Close the inner end of a hip housing on a running robot, behind whose opening a motor drive's plugs and cables lie. The drive needs air, and fingers and road grit should stay out. From the drive's axis, the housing's end face is an arc of 65 mm radius below and rises to a flat top 80 mm up, 88 mm wide with 12 mm corners. M3 threads sit 73 mm straight up, and 61 mm out at 35 degrees below the horizontal on either side. The robot's centre plane, which the other leg shares, is 32 mm away. It carries no load but knocks; 100 are needed each year.

This is a flat cover at low volume, so I print it in ASA, which stands sun and rain. It lies flat on the bed and needs no support. The outline repeats the housing's end, so no edge stands out to catch the other leg.

The rim is 3 mm thick, where the three screw heads bear. Inside a 112 mm circle the plate rises to 6 mm, because the vents weaken it there and twice the thickness is eight times as stiff. The vents are three rings of six curved slots, 4 mm wide: too narrow for a fingertip, with 5 to 6 mm of plastic between them. Alone they would let in any road grit under 4 mm, so I bond a 100 mm disc of stainless mesh with 0.5 mm openings and 0.2 mm wire over them on the inside. Epoxy holds it on the 6 mm of flat plastic outside the slots and covers its cut edge, so that no wire comes loose among the plugs. Dust under 0.5 mm still passes. The mesh leaves about half the vents' area open, so the drive's temperature has to be checked with it in place. The whole cap takes 6 mm of the 32 mm to the centre plane.

The model, in CadQuery:

```python
"""Barrel cap. Lies flat, with the barrel's top toward +X."""

import math
import cadquery as cq

HIP_Z = -205
CLEAR = {2: 2.4, 2.5: 2.9, 3: 3.4, 4: 4.5, 5: 5.5, 6: 6.6}


def polar(r, angle, centre=(0, 0)):
    return centre[0] + r * math.cos(math.radians(angle)), centre[1] + r * math.sin(math.radians(angle))


def belt(*wheels):
    """The outline of a belt laid anticlockwise round circles (u, v, r)."""
    spans = []
    for (u0, v0, r0), (u1, v1, r1) in zip(wheels, wheels[1:] + wheels[:1]):
        way = math.degrees(math.atan2(v1 - v0, u1 - u0) - math.acos((r0 - r1) / math.hypot(u1 - u0, v1 - v0)))
        spans.append((way, polar(r0, way, (u0, v0)), polar(r1, way, (u1, v1))))
    outline = cq.Workplane("XY").moveTo(*spans[-1][2])
    for (u, v, r), before, after in zip(wheels, spans[-1:] + spans, spans):
        wrap = (after[0] - before[0]) % 360
        outline = outline.threePointArc(polar(r, before[0] + wrap / 2, (u, v)), after[1]).lineTo(*after[2])
    return outline.close()


def grille(radii, width, count, web):
    """Rings of curved vent slots."""
    slots = cq.Workplane("XY")
    for r in radii:
        half = 180 / count - math.degrees((web + width) / 2 / r)
        inner, outer = r - width / 2, r + width / 2
        for k in range(count):
            middle = (k + 0.5) * 360 / count
            start, end = middle - half, middle + half
            slots = (
                slots.moveTo(*polar(inner, start))
                .threePointArc(polar(inner, middle), polar(inner, end))
                .threePointArc(polar(width / 2, end + 90, polar(r, end)), polar(outer, end))
                .threePointArc(polar(outer, middle), polar(outer, start))
                .threePointArc(polar(width / 2, start - 90, polar(r, start)), polar(inner, start))
                .close()
            )
    return slots


YAW_Z = -125
BARREL = ((0, 0, 65), (32, YAW_Z - HIP_Z - 12, 12), (-32, YAW_Z - HIP_Z - 12, 12))
BARREL_CAP_SCREWS = [(0, 73), polar(61, 215), polar(61, 325)]

plate = belt(*[(z, -x, r) for x, z, r in BARREL]).extrude(3)
boss = (
    cq.Workplane("XZ")
    .polyline([(0, 3), (112 / 2, 3), (100 / 2, 6), (0, 6)])
    .close()
    .revolve(360, (0, 0), (0, 1))
)
vents = grille((22, 32, 42), 4, 6, 5).extrude(6)  # a 100 mm disc of mesh is bonded over the vents, on z = 0
screw_holes = (
    cq.Workplane("XY")
    .pushPoints([(z, x) for x, z in BARREL_CAP_SCREWS])
    .circle(CLEAR[3] / 2)
    .extrude(3)
)

result = plate.union(boss).cut(vents).cut(screw_holes)
```
